This propeller lifts one corner of a toy quadcopter for children and turns anticlockwise seen from above. Measure down from the top end of its shaft.

The shaft has a 1.7 mm hexagon for 5.5 mm, then a 0.5 mm cone to 1.97 mm round. Its end is tapped M1, for a screw with a 2.3 mm head. A fixed bush, 5 mm across, ends 14.7 mm down; leave at least 0.5 mm of play above it.

We want 44 g of thrust at 5,200 rpm from 4.8 mN m. The next rotor's axis is 159.8 mm away, and its propeller is as large, but turns clockwise on an equal shaft. A motor cover stands from 7.4 to 15.3 mm out and reaches up to 13.9 mm down. A guard's rim starts 76.5 mm out, its top 8.8 mm down.

Fingers will touch the blades, and spares are fitted at home. Quantity: 400,000 a year.

Blades that hit fingers and furniture should bend, so I mould the propeller in polypropylene. It is 143 mm across, which leaves 17 mm to the next one and 5 mm in plan to the guard.

At full thrust the air passes the disc at about 3.3 m/s. It meets the blade at 14 degrees at 24 mm radius and at 5 degrees at the tip. The blade's angle falls from 17.5 to 10 degrees between them, so it works at 3 to 6 degrees over that length. In plan the chord is widest at 24 mm radius, 18 mm, and narrows to 10.8 mm at the tip. The long edges are 0.7 mm thick and rounded, and the tip's corners are rounded in plan. A plain cut would leave the tip's end and these corners with square edges above and below, where the blade is fastest, so they are rounded there too, at a radius of about 0.46 mm.

A hexagonal socket with 0.04 mm of play takes the torque. The screw's head tightens on the shaft's end and overlaps the hub by a narrow ring of 1.5 mm², enough for 0.43 N of lift. The stem ends 14.1 mm down, 0.6 mm above the bush.

The clockwise propeller is this one's mirror image and fits the same shaft, and without a mark nothing would tell them apart. Fitted at home on the wrong corner, it would push that corner down and tip the craft over. So a raised A, 3 mm tall and 0.2 mm high, stands on top of each blade beside the hub. I ask the clockwise propeller's designer for a B of the same size in its place: a mirrored A would still read as an A. The instructions must show which corner takes which.

The model, in build123d:

```python
"""Propeller CCW. Heights count up from the craft's feet; the shaft's top end, from which the brief measures down, is at SHAFT_TOP."""

import math
from build123d import *

RIB_DRAFT = 0.6
TUBE_TOP = 43.6
BUSH_FLANGE_T = 0.6
JOURNAL_D = 1.97
SHAFT_TOP, HEX_AF, HEX_L = 58.9, 1.7, 6  # the propeller screw tightens on the shaft's end, so it can't take up the end play
SHAFT_LEAD = 0.5
END_PLAY = 0.6  # under the propeller's hub; it leaves the nylon tube that holds the bush room to swell
PROP_R = 71.5
HUB_Z, HUB_TOP, STEM_D, HUB_D, HUB_SHOULDER = TUBE_TOP + BUSH_FLANGE_T + END_PLAY, 59.6, 7.2, 9.6, 51.8
BLADE_Z = 54.8
BLADE = [(2, 8.2, 22, 1.6), (9, 12.4, 21, 1.3), (16, 16.2, 19.5, 1.15), (24, 18, 17.5, 1.05), (35, 16.8, 15, 0.95), (47, 14.8, 13, 0.9), (59, 12.8, 11.5, 0.85), (PROP_R, 10.8, 10, 0.8)]  # radius, chord, angle, thickness
BLADE_EDGE, EDGE_ROUND, CAMBER, TIP_R = 0.7, 0.2, 0.045, 3  # blunt, rounded edges, as toys must have
TIP_ROUND = (0.35, 0.45)  # depth and half height of the hollow that rounds the tip's edges, at a radius of about 0.46
LETTER_AT, LETTER_H = 7.5, 0.2  # radius of the letter's foot, and its height over the blade
PROP_SCREW_HEAD = 2.3
LOW = (Align.CENTER, Align.CENTER, Align.MIN)


def level(z, plane=Plane.XY):
    return plane.offset(z)


def slope(degrees):
    return math.tan(math.radians(degrees))


def post(d, z0, z1, draft=RIB_DRAFT, x=0, y=0):
    """A round pin or hole that is d across at z0 and widens by its draft toward z1."""
    plane = Plane((x, y, z0), z_dir=(0, 0, 1 if z1 > z0 else -1))
    return Solid.make_cone(d / 2, d / 2 + abs(z1 - z0) * slope(draft), abs(z1 - z0), plane) if draft else Solid.make_cylinder(d / 2, abs(z1 - z0), plane)


def blade_line(chord, angle, across, lift):
    """A point of a blade's section: across runs from -1 at the trailing to 1 at the leading edge; lift counts from the camber line."""
    return Vector(across * chord / 2, across * chord / 2 * slope(angle) + CAMBER * chord * (0.5 - across**2) + lift)


def blade_plane(radius):
    return Plane((radius, 0, BLADE_Z), x_dir=(0, 1, 0), z_dir=(1, 0, 0))


def tip_point(x, y):
    """A point of the camber surface near the blade's tip."""
    (r0, c0, a0, _), (r1, c1, a1, _) = BLADE[-2:]
    share = (x - r0) / (r1 - r0)
    chord = c0 + share * (c1 - c0)
    return Vector(x, y, BLADE_Z + blade_line(chord, a0 + share * (a1 - a0), 2 * y / chord, 0).Y)


def tip_cutter():
    """It runs round the tip and cuts its outline; its hollow side rounds the edges above and below."""
    depth, half = TIP_ROUND
    up, middle, sections = Vector(0, 0, 1), BLADE[-1][1] / 2 - TIP_R + 0.4, []
    for share, turn in [(-1, a) for a in range(-90, 0, 10)] + [(k / 4, 0) for k in range(-4, 5)] + [(1, a) for a in range(10, 91, 10)]:
        out = Vector(1, 0).rotate(Axis.Z, turn)
        rim = Vector(PROP_R - 0.05 - TIP_R, share * middle) + out * TIP_R
        outer, inner = (tip_point(p.X, p.Y) for p in (rim, rim - out * depth))
        corners = [inner - up * half, inner + out * 2 - up * 1.5, inner + out * 2 + up * 1.5, inner + up * half]
        sections.append(Wire([Edge.make_three_point_arc(corners[-1], outer, corners[0]), *(Edge.make_line(a, b) for a, b in zip(corners, corners[1:]))]))
    return Solid.make_loft(sections)


with BuildPart() as blade:
    for radius, chord, angle, thickness in BLADE:
        with BuildSketch(blade_plane(radius)):
            with BuildLine():
                ends = 1 - 2 * EDGE_ROUND / chord
                back, face = (ThreePointArc(*(blade_line(chord, angle, a, side * (BLADE_EDGE if a else thickness) / 2 / math.cos(math.radians(angle))) for a in (-ends, 0, ends))) for side in (1, -1))
                ThreePointArc(back @ 0, blade_line(chord, angle, -1, 0), face @ 0)
                ThreePointArc(back @ 1, blade_line(chord, angle, 1, 0), face @ 1)
            make_face()
    loft()
    add(tip_cutter(), mode=Mode.SUBTRACT)
with BuildPart() as letter:  # an A, its top outward; its walls are upright, so that it leaves the mould. The clockwise propeller needs a B in its place
    with BuildSketch(level(HUB_Z)):
        with Locations((LETTER_AT, 0)):
            Polygon((0, -1.3), (3, -0.3), (3, 0.3), (0, 1.3), align=None)
            Polygon((-0.3, -0.85), (2.25, 0), (-0.3, 0.85), align=None, mode=Mode.SUBTRACT)
            Polygon((0.8, -0.6), (1.3, -0.6), (1.3, 0.6), (0.8, 0.6), align=None)
    extrude(amount=HUB_TOP - HUB_Z)
    add(Pos(0, 0, LETTER_H) * blade.part, mode=Mode.INTERSECT)
with BuildPart() as propeller:
    with BuildSketch(Plane.XZ):
        with BuildLine():
            stem, hub, recess = STEM_D / 2, HUB_D / 2, PROP_SCREW_HEAD / 2 + 0.15
            Polyline((recess + 0.9, HUB_TOP), (recess, HUB_TOP), (recess, SHAFT_TOP), (0, SHAFT_TOP), (0, HUB_Z), (stem - 0.6, HUB_Z), (stem, HUB_Z + 1.5), (stem + 0.15, HUB_SHOULDER - 2), (hub - 0.05, HUB_SHOULDER), (hub, BLADE_Z), (hub - 0.04, HUB_TOP - 2.6))
            RadiusArc((hub - 0.04, HUB_TOP - 2.6), (recess + 0.9, HUB_TOP), -2.9)
        make_face()
    revolve(axis=Axis.Z)
    with PolarLocations(0, 2):
        add([blade.part, letter.part])
    foot = SHAFT_TOP - HEX_L
    with BuildSketch(level(SHAFT_TOP)):  # the shaft's hexagon drives the hub
        RegularPolygon(HEX_AF / 2 + 0.02, 6, major_radius=False)
    extrude(amount=-HEX_L, mode=Mode.SUBTRACT)
    with Locations((0, 0, foot)):  # leads the hexagon in, and seats on the shaft's cone
        Cone(JOURNAL_D / 2 + 0.04, HEX_AF / 2 - 0.03, SHAFT_LEAD, align=LOW, mode=Mode.SUBTRACT)
    add(post(JOURNAL_D + 0.08, foot, HUB_Z), mode=Mode.SUBTRACT)
    add(post(JOURNAL_D + 0.2, HUB_Z + 0.4, HUB_Z, 40), mode=Mode.SUBTRACT)

result = propeller.part
```
